- Upright body of the wheeled base of a hospital disinfection tower. A lamp unit sits in its top, and the wheel arms pass through its lower end.
- Heights are above the room floor, angles about the drum's axis.
- Four arms, 68 wide and 12.7 mm thick, at 0, 90, 180 and 270°, undersides at 133 mm. Each carries an upright rib, 12.7 mm thick, up to 222.7 mm.
- Two discs of 311.5 mm diameter are stitch-welded inside, undersides at 161.6 and 434 mm. The lower one is screwed to the arms and carries the drum; it is cut away at the ribs and around 225°.
- A ring closes the top: spigot 311 mm, underside of its lip at 542 mm.
- A tow hitch sits outside at 225°. Its M6 screws are at 207° and 243°, at 457 and 482 mm.
- A catch with a 14 mm round collar points out at 90°, at 426.7 mm.
- Brake pedals swing below, up to 111 mm.
- Load: 170 N from the lamp unit. Wiped daily with disinfectant.
- 200 a year.

The load is tiny for a shell this size: 170 N on about 3,000 mm² of wall is 0.06 MPa. What matters is a round bore, weldability and many openings. At 200 a year I laser-cut a flat blank of 5052 with the openings in it, roll it, weld the seam and stitch the two discs in, clear of the openings, and only then powder-coat it.

The wall is 3.04 mm and the outside 318 mm, which leaves a bore of 311.9 mm for discs and spigot. The drum runs from 114 to 541.5 mm, 3 mm above the pedals and 0.5 mm below the ring's lip.

Each arm and its rib pass through one T-shaped opening with 0.6 mm of play. The hitch gets four 6.6 mm holes, and the catch a 16 mm hole, 1 mm clear of its collar all round.

An arch, 52 mm high, opens the foot below the hitch. The edges of foot and arch are broken by 0.4 mm, because hands reach them.

The model, in CadQuery:

```python
"""Drum. Modelled from its foot: z = 0 lies 114 mm above the floor."""

import math
import cadquery as cq

CASTOR_H = 133
ARMS = (0, 90, 180, 270)
ARM_T = 12.7
ARM_W = 68
RIB_T = 12.7
RIB_H = 77
ARM_TOP = CASTOR_H + ARM_T
DRUM_R = 159
DRUM_T = 3.04
DRUM_Z = 114
DRUM_TOP = 541.5
SLOT_PLAY = 0.6  # round each outrigger where it passes through the drum
ARCH_H, ARCH_R = 52, 85
DRUM_BREAK = 0.4  # both edges of the foot and the arch
RIM_TOP = 549
RIM_T = 12.7
DRUM_BORE = 2 * (DRUM_R - DRUM_T)
RIM_Z = RIM_TOP - RIM_T
HITCH = 225
HITCH_Z = 446
NUT_BARS = (-18, 18)
HITCH_ROWS = (11, 36)
HITCH_SCREWS = [(a, z) for a in NUT_BARS for z in HITCH_ROWS]
LINER_T = 15
SHELF_T = 4.76
SPACER_L = 82.5
SHELF_TOP = RIM_Z - LINER_T - SPACER_L
SHELF_Z = SHELF_TOP - SHELF_T
CATCH = 90
SLIDE_PLAY = 0.3
BOLT_H = 14
PLUNGER_HOLE_D = 16
CATCH_Z = SHELF_Z - SLIDE_PLAY - BOLT_H / 2
CLEAR = {3: 3.4, 4: 4.5, 5: 5.5, 6: 6.6}


def polar(r, angle):
    return r * math.cos(math.radians(angle)), r * math.sin(math.radians(angle))


def outward(r, angle, z=0):
    """On a radius, with z outward."""
    return cq.Workplane(cq.Plane(origin=(*polar(r, angle), z), xDir=(0, 0, -1), normal=(*polar(1, angle), 0)))


def window(angle, half, z0, z1):
    """A cut through a rolled wall: its sides point at the axis."""
    return (
        cq.Workplane("XZ")
        .polyline([(100, z0), (200, z0), (200, z1), (100, z1)])
        .close()
        .revolve(2 * half, (0, 0), (0, 1))
        .rotate((0, 0, 0), (0, 0, 1), angle - half)
    )


def half_angle(width, r):
    return math.degrees(math.asin(width / 2 / r))


DRUM_SLOTS = [(half_angle(ARM_W + 2 * SLOT_PLAY, DRUM_BORE / 2), CASTOR_H - SLOT_PLAY - DRUM_Z, ARM_TOP + SLOT_PLAY - DRUM_Z),
              (half_angle(RIB_T + 2 * SLOT_PLAY, DRUM_BORE / 2), CASTOR_H - DRUM_Z, ARM_TOP + RIB_H + SLOT_PLAY - DRUM_Z)]


def arch():
    """The opening under the hitch: an arc in the flat blank, carried round the drum."""
    middle, reach = DRUM_R - DRUM_T / 2, math.degrees(math.acos(1 - (ARCH_H + 5) / ARCH_R))
    flat = [polar(ARCH_R, 90 + reach * k / 12) for k in range(-12, 13)]
    sections = [
        cq.Workplane("YZ", origin=(x, 0, 0))
        .spline([(x * math.tan(s / middle), z + ARCH_H - ARCH_R) for s, z in flat])
        .close()
        .val()
        for x in (120, 170)
    ]
    cut = cq.Solid.makeLoft(sections, True)
    return cq.Workplane(obj=cut).rotate((0, 0, 0), (0, 0, 1), HITCH)


drum = (
    cq.Workplane("XY")
    .circle(DRUM_R)
    .circle(DRUM_BORE / 2)
    .extrude(DRUM_TOP - DRUM_Z)
    .cut(arch())
    .edges()
    .filter(lambda e: e.Center().z < ARCH_H + 1 and e.Length() > 2 * DRUM_T)
    .chamfer(DRUM_BREAK)
)
for angle in ARMS:
    for slot in DRUM_SLOTS:
        drum = drum.cut(window(angle, *slot))
for a, z in HITCH_SCREWS:
    drum = drum.cut(outward(DRUM_R, HITCH + a, HITCH_Z + z - DRUM_Z).circle(CLEAR[6] / 2).extrude(-2 * DRUM_T))
drum = drum.cut(
    outward(DRUM_R, CATCH, CATCH_Z - DRUM_Z).circle(PLUNGER_HOLE_D / 2).extrude(-2 * DRUM_T)  # for the catch
)

result = drum
```
